Design the cover for the angle sensor on the side of a prosthetic knee. It keeps drips and knocks off a small circuit board and gives the knee a smooth side under trousers. The datum is the knee axis, on the flat outer face of the frame's cheek. A round boss of 13.5 mm radius stands 4.6 mm high there and carries the board, 28 mm across, with a tab 12 mm wide that reaches 24 mm down. Board and screw heads end 7 mm above the cheek. The board's lead leaves downward. The cheek's top is round about the axis, with a radius of 20 mm; below, its front edge runs straight down 20 mm forward of the axis, and its rear edge draws in to 14.5 mm back by 36 mm down. From 42 mm below the axis a separate shin shell, 2 mm thick, continues; its inside lies 5.7 mm off the cheek and needs support at its screw. The cheek has M3 threads 33 mm down and 6 mm back, and 53 mm down and 1 mm back. Nothing may stand more than 14 mm off the cheek. Each year takes 2,000.

A curved, closed shape with posts inside is a job for injection moulding, and PC-ABS takes knocks well. The skin is 1.3 mm thick, but 1.7 mm where it rounds over at the top and only 0.9 mm at the lower end of its rear edge, and swells to 9.5 mm off the cheek over the axis, enough to pass board and screw heads. It draws in toward the first screw and widens again to meet the shell.

Drips come from above, so top and sides are closed, and only the lower end is open, where the lead goes out. The upper screw is countersunk into a 7 mm post that stands on the cheek, so tightening it does not bend the skin.

The second screw belongs to the shell. For it the cover carries a spacer 5.6 mm high that reaches below its own edge and under the shell. The shell is then clamped on solid plastic, and its screw holds the cover's lower end too. A rib 1.6 mm thick ties spacer and post together. A low round disc marks the axis outside. At both the plastic is thicker than the skin, up to 2.4 mm under the disc's edge, so faint sink marks may show there.

The model, in FreeCAD:

```python
"""Sensor cheek cover, drawn in its place on the knee.

The origin is on the knee axis in the middle of the knee, and the cheek's outer face lies at x = 26. -y is forward and z is up.
"""

import math
import FreeCAD as App
import Part
from FreeCAD import Vector

CHEEK_R = 20
CHEEK_OUT = 26
COVER_SCREW_AT, SHELL_SCREW_AT = (6, -33), (1, -53)
SHELL = [  # the outside of the shin shell. Rows: z, x from, x to, y front, y back, fullness in front, fullness behind, y of the widest line
    (-221, -25, 25, -25, 24, 2.3, 2.3, 0),
    (-205, -26.5, 26.5, -27, 27, 2.4, 2.8, 0),
    (-190, -27.8, 27.8, -29.2, 29.5, 2.5, 3.2, 0),
    (-160, -30.8, 30.8, -34.5, 34.5, 2.8, 3.1, 0),
    (-130, -32.3, 32.3, -35.3, 39.5, 2.9, 2.8, 0),
    (-100, -33, 33, -35.7, 44, 2.9, 2.7, 0),
    (-72, -33.4, 33.4, -36.1, 46, 2.9, 2.7, 0),
    (-30, -34, 34, -36.7, 47, 2.9, 2.9, 0),
]
SHELL_WALL = 2
SHELL_TOP = -42
SEAM = 0.3
BOND = 0.1
COVER = [  # a cheek cover swells over the pivot and draws in to the knee's waist. Rows: z, x of its crown, y front, y back, fullness
    (19.9, 27.5, -2.5, 2.5, 2.2),
    (18.5, 30.8, -7.6, 7.6, 2.4),
    (15, 33.3, -13.2, 13.2, 2.8),
    (8, 35.1, -18.3, 18.3, 3.2),
    (0, 35.5, -19.9, 19.9, 3.4),
    (-12, 34.9, -19.9, 18.2, 3),
    (-24, 33.4, -19.9, 16, 2.7),
    (-33, 31.2, -19.9, 14.6, 2.8),
    (-43, 33.8, -19.9, 14.5, 4),
]
COVER_ROOT, COVER_WALL, COVER_BOSS_R, COVER_BOSS_OUT, COVER_SCREW_SEAT, COVER_POST_D = 24.5, 1.3, 9, 36, 30.8, 7
SHUT_OFF = 3


def sin(degrees):
    return math.sin(math.radians(degrees))


def cos(degrees):
    return math.cos(math.radians(degrees))


OUTWARD = Vector(1, 0, 0)


def even(rows, count=22):
    """Rows at even steps, on curves that pass through the given ones without overshooting."""
    steps = [math.hypot(b[0] - a[0], max(abs(v - u) for u, v in zip(a[1:5], b[1:5]))) for a, b in zip(rows, rows[1:])]
    rates = [[(v - u) / h for u, v in zip(a, b)] for a, b, h in zip(rows, rows[1:], steps)]
    slopes = [rates[0], *([2 * p * q / (p + q) if p * q > 0 else 0 for p, q in zip(a, b)] for a, b in zip(rates, rates[1:])), rates[-1]]
    out = []
    for i in range(count):
        s, k = i * sum(steps) / (count - 1), 0
        while k < len(steps) - 1 and s > steps[k]:
            s, k = s - steps[k], k + 1
        t, h = s / steps[k], steps[k]
        out.append([(1 + 2 * t) * (1 - t) ** 2 * a + t * (1 - t) ** 2 * h * p + t * t * (3 - 2 * t) * b + t * t * (t - 1) * h * q
                    for a, b, p, q in zip(rows[k], rows[k + 1], slopes[k], slopes[k + 1])])
    return out


def on_row(row, angle):
    """The point of a row at an angle from the front toward +x."""
    z, x0, x1, y0, y1, front, back, widest = row
    s, c = sin(angle), cos(angle)
    power = front if c > 0 else back
    reach = (abs(s) ** power + abs(c) ** power) ** (-1 / power)
    return Vector((x0 + x1) / 2 + (x1 - x0) / 2 * reach * s, widest - c * reach * (widest - y0 if c > 0 else y1 - widest), z)


RING_ANGLES = [185 + 10 * k for k in range(36)]


def ring(points):
    curve = Part.BSplineCurve()
    curve.interpolate(Points=points, PeriodicFlag=True, Parameters=[float(k) for k in range(len(points) + 1)])
    return Part.Wire([curve.toShape()])


def body(rows):
    """A smooth solid along z through the rows."""
    return Part.makeLoft([ring([on_row(row, a) for a in RING_ANGLES]) for row in even(rows)], True, False, False, 8)


def spot(rows, z, angle):
    """A point on a sculpted body."""
    rows = even(rows)
    a, b = next((a, b) for a, b in zip(rows, rows[1:]) if b[0] >= z)
    t = (z - a[0]) / (b[0] - a[0])
    return on_row([u + (v - u) * t for u, v in zip(a, b)], angle)


def moulding(form, room):
    """A moulded piece: its outer form, less the room that the mould's core takes."""
    return form.cut(room).removeSplitter()


SHELL_SIDE = spot(SHELL, SHELL_SCREW_AT[1] + 2, 90).x
COVER_END = App.Placement(Vector(CHEEK_OUT, 0, SHELL_TOP + SEAM), App.Rotation(Vector(0, 1, 0), -SHUT_OFF))


def cover_skin(inset):
    """The cover's sculpted body, cut off at its lower end."""
    less = 1 - inset / CHEEK_R
    skin = body([(min(z, z * less), 2 * COVER_ROOT - x + inset, x - inset, y0 * less, y1 * less, n, n, 0) for z, x, y0, y1, n in reversed(COVER)])
    above = Part.makeBox(100, 100, 100, Vector(-50, -50, 0))
    above.Placement = COVER_END
    # the box's corner is part of its geometry, so the placement only tilts and moves it
    return skin.common(above)


def post_outline(at, other, x, grow):
    """The outline of a post and its rib at x, grown by so much."""
    centre = Vector(x, *at)
    reach = Vector(x, *other) - centre
    tip = centre + reach * 0.6
    along = reach / reach.Length
    across = OUTWARD.cross(along)
    post_r, rib_r = COVER_POST_D / 2 + grow, (COVER_WALL + SEAM) / 2 + grow
    neck = centre + along * math.sqrt(post_r ** 2 - rib_r ** 2)
    a, b = neck + across * rib_r, neck - across * rib_r
    c, d = tip - across * rib_r, tip + across * rib_r
    return Part.Wire([
        Part.Arc(a, centre - along * post_r, b).toShape(),
        Part.LineSegment(b, c).toShape(),
        Part.Arc(c, tip + along * rib_r, d).toShape(),
        Part.LineSegment(d, a).toShape(),
    ])


def cover_post(at, other, length, taper):
    """The post round one of the cover's two screws, with a rib toward the other."""
    return Part.makeLoft([
        post_outline(at, other, COVER_ROOT, 0),
        post_outline(at, other, COVER_ROOT + length, -length * math.tan(math.radians(taper))),
    ], True, True)


def cover_form():
    boss = Part.makeCone(COVER_BOSS_R + 2, COVER_BOSS_R, 2, Vector(COVER_BOSS_OUT - 2, 0, 0), OUTWARD)
    post = cover_post(SHELL_SCREW_AT, COVER_SCREW_AT, SHELL_SIDE - SHELL_WALL - BOND - COVER_ROOT, 1)  # the shell's spacer
    form = cover_skin(0).fuse(boss).removeSplitter().fuse(post).removeSplitter()

    hole_r, sink_r = 1.7, 3.4 + 1
    sink_top = COVER_SCREW_SEAT + 1
    sink_depth = sink_r - hole_r
    screw = Part.makeCylinder(hole_r, sink_top - sink_depth, Vector(0, *COVER_SCREW_AT), OUTWARD).multiFuse([
        Part.makeCone(hole_r, sink_r, sink_depth, Vector(sink_top - sink_depth, *COVER_SCREW_AT), OUTWARD),
        Part.makeCylinder(sink_r, 20, Vector(sink_top, *COVER_SCREW_AT), OUTWARD),
    ])
    shell_screw = Part.makeCylinder(1.7, 50, Vector(0, *SHELL_SCREW_AT), OUTWARD)
    return form.cut(screw).cut(shell_screw).removeSplitter()


def cover_room():
    # it holds the angle board, and is open below for its lead
    room = cover_skin(COVER_WALL).cut(cover_post(COVER_SCREW_AT, SHELL_SCREW_AT, 12, -1))
    return room.fuse(Part.makeBox(30, 100, 200, Vector(CHEEK_OUT - 30, -50, -100))).removeSplitter()


def make_sensor_cheek_cover():
    return moulding(cover_form(), cover_room())


result = make_sensor_cheek_cover()
Part.show(result)
```
